The right half of a toy robot's pelvis carries one leg and half of the see-saw that links both legs; it meets the left half on the middle plane, and 60,000 are needed a year. From the hip axis on that plane, a 4 mm hip shaft crosses at the datum and a 5 mm link shaft 19 mm behind, with a 7 by 1.6 mm collar on the middle plane; the see-saw's 3.6 mm trunnions lie fore and aft around a point 10 mm ahead, where the thigh's 3.5 mm pin enters from the side and moves 1.75 mm up and down. An 8 N spring hooks on 11 mm ahead and 23 mm up, a slotted sensor (5.5 by 2.6 mm) has its beam 11 mm ahead and 9.6 mm up and its base 9.85 mm out from the middle plane, a 5.9 by 4.5 mm socket faces outward 8.5 mm behind and 6 mm up with its base 7.6 mm out, and the torso's floor, 38.6 to 40.1 mm up, grips a neck 19 mm wide and 14 mm long, centred 11 mm ahead; lifted by one leg, the joint carries up to 5.8 N. Two 2.3 by 8 mm screws come through the left half, one 16.3 mm ahead and 7.5 mm up, the other 7 mm behind and 19 mm up. A cheek cemented to the outside has two 3 mm pegs, one 4 mm ahead and 7 mm up, the other 10 mm behind and 4 mm down.

Everything here lies across or on the middle plane, so a half shell moulded in ABS can hold it all and still open straight.

- Shafts: a 4.15 mm hole in a boss for the hip, and a long sleeve for the link shaft. A 0.85 mm recess traps half of its collar, so it needs no clip.
- See-saw: two ribs carry half-round seats, 3.8 mm across. The closed halves make the bearing.
- Thigh pin: a slot 7.6 mm high. The pin needs 3.5 + 2 × 1.75 = 7 mm.
- Spring: a 2.2 mm pin runs across the middle into the left half, so it is held at both ends.
- Sensor and socket: a cradle and a close pocket, each open for the leads.
- Waist: half of the neck, with a lip that reaches 2.5 mm over the torso's floor.

Two cored posts take the screws from the left half, and two 3.1 mm holes take the cheek's pegs.

The model, in CadQuery:

```python
"""Pelvis right. The hip axis lies at y = 12, z = 130, and the middle plane at x = 0; the robot faces -y.
The half is drawn toward +x, and mirrored to -x at the end."""

import math
import cadquery as cq

WALL = 1.8
DRAFT, RIB_DRAFT, PIN_DRAFT, SKIN_DRAFT = 1, 0.7, 0.6, 2
GLUE = 0.05  # bond line round the sensor
CRUSH = 0.04
PILOT_D = 1.8
POST_D = 4.6
TORSO_Y = 1
HIP_Y = 12
HIP_Z = 130
LINK_Y = 31
HIP = (HIP_Y, HIP_Z)
LINK_TOP = (LINK_Y, HIP_Z)
WAIST_FLOOR = (168.6, 170.1)
JST = {"PH": (2, 0.95, 4.5, 6, 8), "XH": (2.5, 1.2, 5.75, 7, 9.8)}  # pitch, end wall, depth, socket's height, mated height
PELVIS = ((121, -9, 27, 12, 5, 5), (123.5, -12.3, 30, 13.4, 5, 5), (130, -13.5, 31, 13.7, 4, 5), (141.5, -13.8, 30.5, 13.7, 3.2, 5), (146.5, -14.5, 28.5, 16.3, 2.6, 4),
          (151.5, -15.3, 26, 21.5, 2.2, 3.4), (156, -15, 24.6, 23.7, 2.1, 3.2), (163, -14, 24.3, 23.7, 2.1, 3.2))
WAIST_CUT = ((-30, 143.5), (3, 160, 6), (45, 160), (45, 175), (-30, 175))
CROTCH_PLATE = ((-20, 124.5), (-8, 124.5, 1), (-11, 130, 6), (-9.5, 137, 6), (2, 146, 20), (20, 150), (20, 158), (2, 157.5), (-20, 146.5))
CROTCH_SEAM = 135
WAIST_NECK, WAIST_LIP = (9.5, 7), 2.5  # half width and depth
PELVIS_SCREWS, PELVIS_JOINT = ((-4.3, 137.5), (19, 149)), -1
HIP_SHAFT_D = 4
HIP_BOSS_D = 7.2
CHEEK_X, CHEEK_PEGS = (13.8, 18.1), ((8, 137), (22, 126))
LINK_SHAFT_D = 5
LINK_SHAFT_COLLAR = (7, 1.6)
LINK_SLEEVE_D = 8.4
HIP_SOCKET = (20.5, 136)
HIP_SOCKET_X = 7.6
ROCKER_Y = 2
ROCKER_THICKNESS = 3.6
TRUNNION_D = 3.6
TAIL_TAB = 1.4
FLAG, BEAM = (-5.8, -2.9, 11.4), (ROCKER_Y + (TAIL_TAB - ROCKER_THICKNESS) / 2, HIP_Z + 9.6)  # edges and top; y and z
SENSOR = (4.8, 5.5, 2.6)
SENSOR_X = FLAG[0] - 4.05
SPRING_POST = (BEAM[0], 153.3)
SPRING_PIN_D = 2.2
Z = cq.Vector(0, 0, 1)


def slope(degrees):
    return math.tan(math.radians(degrees))


def spot(axis, u, v, h):
    """The point at height h along an axis; u and v are the other two coordinates, in the order x, y, z."""
    return cq.Vector(*{"x": (h, u, v), "y": (u, h, v), "z": (u, v, h)}[axis])


def several(*solids):
    """Several solids on one stack, to be joined or cut together."""
    return cq.Workplane().newObject(solids)


def rect(u0, u1, v0, v1, radius=0):
    return [(u0, v0, radius), (u1, v0, radius), (u1, v1, radius), (u0, v1, radius)]


def outline(axis, corners, h, grow=0):
    """A closed wire through corners (u, v) or (u, v, radius), moved outward by grow."""
    points = [cq.Vector(c[0], c[1]) for c in corners]
    hand = math.copysign(1, sum(a.cross(b).z for a, b in zip(points, points[1:] + points[:1])))
    ways = [(b - a).normalized() for a, b in zip(points, points[1:] + points[:1])]
    bends = []
    for k, (point, corner) in enumerate(zip(points, corners)):
        come, go = ways[k - 1], ways[k]
        turn = hand * math.atan2(come.cross(go).z, come.dot(go))
        out = (come + go).normalized().cross(Z) * hand
        point = point + out * (grow / math.cos(turn / 2))
        radius = max(corner[2] + math.copysign(1, turn) * grow, 0.1) if len(corner) > 2 and corner[2] else 0
        run, sag = radius * abs(math.tan(turn / 2)), math.copysign(radius * (1 / math.cos(turn / 2) - 1), turn)
        bends.append([spot(axis, p.x, p.y, h) for p in ((point - come * run, point - out * sag, point + go * run) if radius else (point,))])
    edges = []
    for bend, following in zip(bends, bends[1:] + bends[:1]):
        edges += [cq.Edge.makeThreePointArc(*bend)] if len(bend) > 1 else []
        edges.append(cq.Edge.makeLine(bend[-1], following[0]))
    return cq.Wire.assembleEdges(edges)


def prism(axis, corners, start, end, grow=0, draft=DRAFT):
    """An outline drawn from start to end along an axis; it narrows toward end by its draft."""
    base = outline(axis, corners, start, grow)
    if not draft:
        return cq.Solid.extrudeLinear(base, [], spot(axis, 0, 0, end - start))
    return cq.Solid.makeLoft([base, outline(axis, corners, end, grow - slope(draft) * abs(end - start))], True)


def turned(axis, at, profile):
    """A solid of revolution from (diameter, height) pairs, about the line along an axis through at."""
    across = cq.Vector(*{"x": (0, 0.6, 0.8), "y": (0.6, 0, 0.8), "z": (0.8, 0.6, 0)}[axis])
    ring = [(0, profile[0][1])] * bool(profile[0][0]) + list(profile) + [(0, profile[-1][1])] * bool(profile[-1][0])
    plane = cq.Plane(origin=spot(axis, *at, 0), xDir=across, normal=across.cross(spot(axis, 0, 0, 1)))
    return cq.Workplane(plane).polyline([(d / 2, h) for d, h in ring]).close().revolve(360, (0, 0, 0), (0, 1, 0)).val()


def rod(axis, at, d, start, end, draft=0):
    """A pin, boss or bore of diameter d at start; it narrows toward end by its draft."""
    return turned(axis, at, [(d, start), (d - 2 * slope(draft) * abs(end - start), end)])


def running(steps):
    """The running total of the steps, from 0."""
    totals = [0]
    for step in steps:
        totals.append(totals[-1] + step)
    return totals


def fair(rows, count=240):
    """Rows at close steps, on curves that pass through the given ones and never overshoot them."""
    steps = [math.hypot(b[0] - a[0], max(abs(v - u) for u, v in zip(a[1:4], b[1:4]))) for a, b in zip(rows, rows[1:])]
    rates = [[(v - u) / h for u, v in zip(a, b)] for a, b, h in zip(rows, rows[1:], steps)]
    slopes = [rates[0], *([2 * p * q / (p + q) if p * q > 0 else 0 for p, q in zip(a, b)] for a, b in zip(rates, rates[1:])), rates[-1]]
    marks, out = running(steps), []
    for i in range(count + 1):
        k = min(sum(m <= marks[-1] * i / count for m in marks), len(steps)) - 1
        t, h = (marks[-1] * i / count - marks[k]) / steps[k], steps[k]
        out.append([(1 + 2 * t) * (1 - t) ** 2 * a + t * (1 - t) ** 2 * h * p + t * t * (3 - 2 * t) * b + t * t * (t - 1) * h * q
                    for a, b, p, q in zip(rows[k], rows[k + 1], slopes[k], slopes[k + 1])])
    return out


def between(rows, column, value):
    """The row at which a rising column has this value."""
    k = min(max(sum(r[column] <= value for r in rows), 1), len(rows) - 1)
    t = min(max((value - rows[k - 1][column]) / (rows[k][column] - rows[k - 1][column]), 0), 1)
    return [a + (b - a) * t for a, b in zip(rows[k - 1], rows[k])]


def stations(rows, inset):
    """Evenly spaced rows of the surface that lies inset under the given one."""
    fine, sunk = fair(rows), []
    first, last = fine[0][0], fine[-1][0]
    for row in fine:
        s = first + inset + (row[0] - first) * (last - first - 2 * inset) / (last - first)
        near = [(r, math.copysign(math.sqrt(inset ** 2 - (r[0] - s) ** 2), inset)) for r in fine if abs(r[0] - s) < abs(inset)] + [(between(fine, 0, s), inset)]
        least, most = (min, max) if inset >= 0 else (max, min)
        sunk.append([s, most(r[1] + d for r, d in near), least(r[2] - d for r, d in near), least(r[3] - d for r, d in near), *between(fine, 0, s)[4:]])
    run = running(math.hypot(b[0] - a[0], max(abs(v - u) for u, v in zip(a[1:4], b[1:4]))) for a, b in zip(sunk, sunk[1:]))
    marked, count = [[m, *r] for m, r in zip(run, sunk)], max(36, round(run[-1] / 1.2))
    table = [between(marked, 0, run[-1] * i / (count - 1))[1:] for i in range(count)]
    for _ in range(3):
        table[1:-1] = [[(u + 2 * v + w) / 4 for u, v, w in zip(*three)] for three in zip(table, table[1:], table[2:])]
    return table


def hull(rows, inset=0, draft=SKIN_DRAFT):
    """One half of a sculpted body, from its parting plane outward, or the surface inset under it.
    It runs along z, across y, and its depth is in x. A row is (along, across from, across to, depth, fullness of the two corners, crest):
    fullness 2 is an ellipse and 6 nearly square; crest is the share of the width at which it is deepest."""
    table = stations([(*r, 0.5)[:7] for r in rows], inset)
    count = len(table)
    lean, grid = slope(draft), []
    for k, (s, a0, a1, depth, n0, n1, crest) in enumerate(table):
        top, tilt, quarters = a0 + (a1 - a0) * crest, lean * (1 - 2 * k / (count - 1)), []
        for rim, power in ((a0, n0), (a1, n1)):
            turns = [(i / 60) ** 2 * (3 - i / 30) * math.pi / 2 for i in range(61)]
            rises = [(math.sin(t) ** (2 / power) * depth, abs(math.cos(t)) ** (2 / power)) for t in turns]
            fine = [(top + (rim - top - math.copysign(min(lean * b, abs(rim - top) / 2), rim - top)) * f, b) for b, f in rises]
            stretch = max(1, abs(rim - top) / (2.5 * depth))  # keeps enough points on the rim of a shallow body
            run = running(math.hypot(q[0] - p[0], stretch * (q[1] - p[1])) for p, q in zip(fine, fine[1:]))
            quarters.append([between([[m, *p] for m, p in zip(run, fine)], 0, run[-1] * i / 16)[1:] for i in range(17)])
        grid.append([cq.Vector(b, a, s + tilt * b) for a, b in quarters[0] + quarters[1][-2::-1]])
    skin = cq.Face.makeSplineApprox(grid, tol=0.04, minDeg=3, maxDeg=3)
    edges = sorted(skin.Edges(), key=lambda e: e.BoundingBox().xlen)
    chords = [cq.Edge.makeLine(e.startPoint(), e.endPoint()) for e in edges[2:]]
    loops = [[*edges[:2], *chords], *([e, c] for e, c in zip(edges[2:], chords))]
    caps = [cq.Face.makeFromWires(cq.Wire.assembleEdges(loop)) for loop in loops]
    return cq.Workplane(obj=cq.Solid.makeSolid(cq.Shell.makeShell([skin, *caps])).fix())


def pilot(axis, at, level, side, depth):
    return rod(axis, at, PILOT_D, level + side * 0.2, level - side * depth, PIN_DRAFT)


def post(axis, at, level, side, reach=40):
    """The boss that a screw cuts its thread in, cored down to the wall."""
    return rod(axis, at, POST_D, level, level - side * reach, -RIB_DRAFT).cut(pilot(axis, at, level, side, reach + 1))


def waist_neck(inset=0):
    width, depth = WAIST_NECK
    return prism("x", rect(TORSO_Y - depth, TORSO_Y + depth, 148, WAIST_FLOOR[1] + WALL + 3 * inset), 0, width - inset, -inset, RIB_DRAFT)


def pelvis_body(inset=0):
    width, depth = WAIST_NECK
    lip = WAIST_FLOOR[1] - CRUSH + slope(PIN_DRAFT) * (depth + WAIST_LIP)
    body = hull(PELVIS, inset)
    if not inset:
        seam = prism("x", rect(-25, 0, CROTCH_SEAM - 0.3, CROTCH_SEAM + 0.3), -2, 31, draft=-PIN_DRAFT)
        body = body.union(hull(PELVIS, -0.5).intersect(prism("x", CROTCH_PLATE, -1, 30).cut(seam)))
        body = body.union(rod("x", LINK_TOP, LINK_SLEEVE_D + 1.4, 0, CHEEK_X[0] - 0.1, DRAFT))
    body = body.cut(prism("x", WAIST_CUT, -1, 30, inset, -RIB_DRAFT)).union(waist_neck(inset))
    if not inset:
        body = body.union(prism("x", rect(TORSO_Y - depth - WAIST_LIP, TORSO_Y + depth + WAIST_LIP, lip, WAIST_FLOOR[1] + WALL + 0.2), 0, width + WAIST_LIP, draft=PIN_DRAFT))
    return body


def pin_slot():
    return rect(ROCKER_Y - 2, ROCKER_Y + 2.1, HIP_Z - 3.8, HIP_Z + 3.8, 1.5)


def socket_outline(grow=0):
    """The outline of a hip's two-way socket, seen from the side."""
    pitch, end, depth, *_ = JST["PH"]
    (y, z), half = HIP_SOCKET, pitch + end + grow
    return rect(y - half, y + half, z - depth / 2 - grow, z + depth / 2 + grow)


def pelvis_holes():
    return [prism("x", pin_slot(), 10, 16, draft=0), *(rod("x", at, 3.1, 10, 16) for at in CHEEK_PEGS)]


def pelvis_half(bosses):
    collar, thickness = LINK_SHAFT_COLLAR
    ribs = [rect(ROCKER_Y + s * 2.2, ROCKER_Y + s * 3.8, 119, 133) for s in (1, -1)]
    room = (
        pelvis_body(WALL)
        .cut(several(*(prism("x", rib, -1, 20, draft=-PIN_DRAFT) for rib in ribs)))
        .cut(several(rod("x", HIP, HIP_BOSS_D, 8.5, 20, -RIB_DRAFT), rod("x", SPRING_POST, SPRING_PIN_D + 2.2, 2, 30, -RIB_DRAFT), *bosses))
        .cut(several(rod("x", LINK_TOP, LINK_SLEEVE_D + 0.6, -1, 20, -RIB_DRAFT), prism("x", socket_outline(1.2), HIP_SOCKET_X - 1.2, 20, draft=-DRAFT)))
    )
    return (
        pelvis_body()
        .cut(room)
        .cut(several(rod("y", (0, HIP_Z), TRUNNION_D + 0.2, -3, 7), rod("x", HIP, HIP_SHAFT_D + 0.15, 15, 8, -PIN_DRAFT), *pelvis_holes()))
        .cut(turned("x", LINK_TOP, [(collar + 0.3, -1), (collar + 0.3, thickness / 2 + 0.05), (LINK_SHAFT_D + 1, thickness / 2 + 0.05), (LINK_SHAFT_D + 0.35, 1.3), (LINK_SHAFT_D + 0.07, 14.5)]))
        .cut(several(prism("x", socket_outline(-CRUSH / 2), HIP_SOCKET_X, HIP_SOCKET_X + 3, draft=0), prism("x", socket_outline(0.1), HIP_SOCKET_X + 3, 16, draft=-3)))
        .cut(prism("x", socket_outline(-0.9), HIP_SOCKET_X - 2, HIP_SOCKET_X + 1, draft=0))  # for the socket's pins and their leads
    )


def make_pelvis_right():
    (y, z), half, foot = BEAM, SENSOR[1] / 2, BEAM[1] - SENSOR[2] / 2
    cradle = prism("x", rect(y - half - 1.2, y + half + 1.2, foot - 1.2, z + 1.3), -SENSOR_X - 1.3, 20, draft=-PIN_DRAFT)
    seat = [prism("x", rect(y - half - GLUE + inset, y + half + GLUE - inset, foot - GLUE + inset, z + 3), 7, floor, draft=0) for inset, floor in ((0, -SENSOR_X), (0.7, 20))]
    return (
        pelvis_half([*(post("x", at, -PELVIS_JOINT, -1) for at in PELVIS_SCREWS), cradle.cut(*seat)])
        .union(turned("x", SPRING_POST, [(SPRING_PIN_D + 0.1, 2.5), (SPRING_PIN_D - 0.05, -4), (SPRING_PIN_D - 0.6, -4.4)]))  # the centring spring hooks on this pin
        .mirror("YZ")
    )


result = make_pelvis_right()
```
